Job: the undriven wheel of a robot's belt track. Two a robot, 100,000 a year.

Take the wheel's centre as datum, with its axis along Z.

- Belt: T5 timing belt, 16 mm wide, centred at Z 0, wrapping half the wheel. The wheel must have 28 teeth, with the standard 43.7 mm tip diameter under the belt's middle. The belt's outside then lies at radius 26, on the window glass.
- The driven wheel, 55.1 mm away, keeps the belt from drifting toward +Z. This one must stop it toward −Z.
- Pin: steel, 3.95 mm, turning with the wheel in bushes whose faces are at Z ±9.7.

A tight belt pulls with up to 100 N, and the glass adds about 20 N. Speed is 30 rpm. Water and grit get in, and nobody will oil it.

Acetal runs against a polyurethane belt without oil and takes up little water, so I mould the wheel in it.

Because the belt needs guiding on one side only, there is one flange, 47 mm across at the −Z end. With a second flange the toothed rim would need slides; with one, it draws straight off. The teeth have 0.5° of draft, set so that the tips measure 43.7 mm at mid-width.

A solid wheel would sink and go out of round. I core it from both faces to a 1.8 mm web with eight ribs of 1.1 mm, which carry the rim to an 8 mm hub.

The bore grips over its middle 7.8 mm only, at 3.87 mm on a 3.95 mm pin. Beyond that it opens to 4.1 mm and more, so pressing is short and the cores have draft. The hub is 19 mm long, which leaves 0.2 mm to each bush.

CAD program (CadQuery, mm):

```python
"""Idler wheel."""

import math
import cadquery as cq

DRAFT = 1
WHEEL_TEETH = 28
BELT_GROOVE = (3.3, 1.95)
WHEEL_R = 21.85
WHEEL_HALF = 8.3
FLANGE_R = 23.5
HUB_HALF = 9.5
SEAT_HALF = 3.9
WHEEL_DRAFT = 0.5
JOURNAL_D = 4
RUNNING_PLAY = 0.05


def level(z):
    return cq.Workplane("XY", origin=(0, 0, z))


def post(d, root, tip, angle=DRAFT):
    """Round boss or well, d across at the tip and drafted from the root."""
    high = tip - root
    return level(root).circle(d / 2 + high * math.tan(math.radians(angle))).extrude(high, taper=angle)


def belt_grooves():
    """The gaps between the teeth, widening towards +Z by the draft."""
    mouth, deep = BELT_GROOVE
    slope = math.radians(25)
    grow = 2 * WHEEL_HALF * math.tan(math.radians(WHEEL_DRAFT))
    half = lambda x: mouth / 2 + x * math.tan(slope) + grow / math.cos(slope)
    floor, outer = -deep - grow, 0.5 + grow
    groove = (
        level(WHEEL_HALF)
        .polyline([(floor, -half(floor)), (outer, -half(outer)), (outer, half(outer)), (floor, half(floor))])
        .close()
        .extrude(-2 * WHEEL_HALF, taper=WHEEL_DRAFT)
        .val()
    )
    return (
        cq.Workplane("XY")
        .polarArray(WHEEL_R, 0, 360, WHEEL_TEETH)
        .eachpoint(lambda loc: groove.moved(loc))
    )


def rib_pockets(rim, hub_d, depth, angle=0.6):
    """The eight pockets between hub, rim and ribs, open at z = 0 and narrowing upwards."""
    foot = 1.1 / 2
    root = foot + depth * math.tan(math.radians(angle))
    pockets = (
        cq.Workplane("XY").circle(rim).extrude(depth, taper=angle)
        .cut(cq.Workplane("XY").circle(hub_d / 2).extrude(depth, taper=-angle))
    )
    ribs = (
        cq.Workplane("YZ")
        .polyline([(-foot, 0), (foot, 0), (root, depth), (-root, depth)])
        .close()
        .extrude(rim + 1, both=True)
    )
    for turn in (0, 45, 90, 135):
        pockets = pockets.cut(ribs.rotate((0, 0, 0), (0, 0, 1), turn))
    return pockets


def track_wheel(hub_d):
    """A toothed rim on a web with eight ribs, flanged on its -Z side. The drafted tips have the T5 size under the belt's middle."""
    rim = WHEEL_R - 3.7
    lower = rib_pockets(rim, hub_d, HUB_HALF - 0.9).translate((0, 0, -HUB_HALF))
    upper = rib_pockets(rim, hub_d, WHEEL_HALF - 0.9).mirror("XY").translate((0, 0, WHEEL_HALF))
    return (
        level(-WHEEL_HALF)
        .circle(WHEEL_R + WHEEL_HALF * math.tan(math.radians(WHEEL_DRAFT)))
        .extrude(2 * WHEEL_HALF, taper=WHEEL_DRAFT)
        .cut(belt_grooves())
        .union(level(-HUB_HALF).circle(FLANGE_R).extrude(HUB_HALF - WHEEL_HALF))
        .cut(lower)
        .cut(upper)
        .union(post(hub_d - 0.1, WHEEL_HALF, HUB_HALF))
    )


bore = level(-SEAT_HALF).circle((JOURNAL_D - RUNNING_PLAY - 0.08) / 2).extrude(2 * SEAT_HALF)
well = post(JOURNAL_D + 0.1, -HUB_HALF, -SEAT_HALF)

result = track_wheel(JOURNAL_D + 4).cut(bore).cut(well).cut(well.mirror("XY"))
```
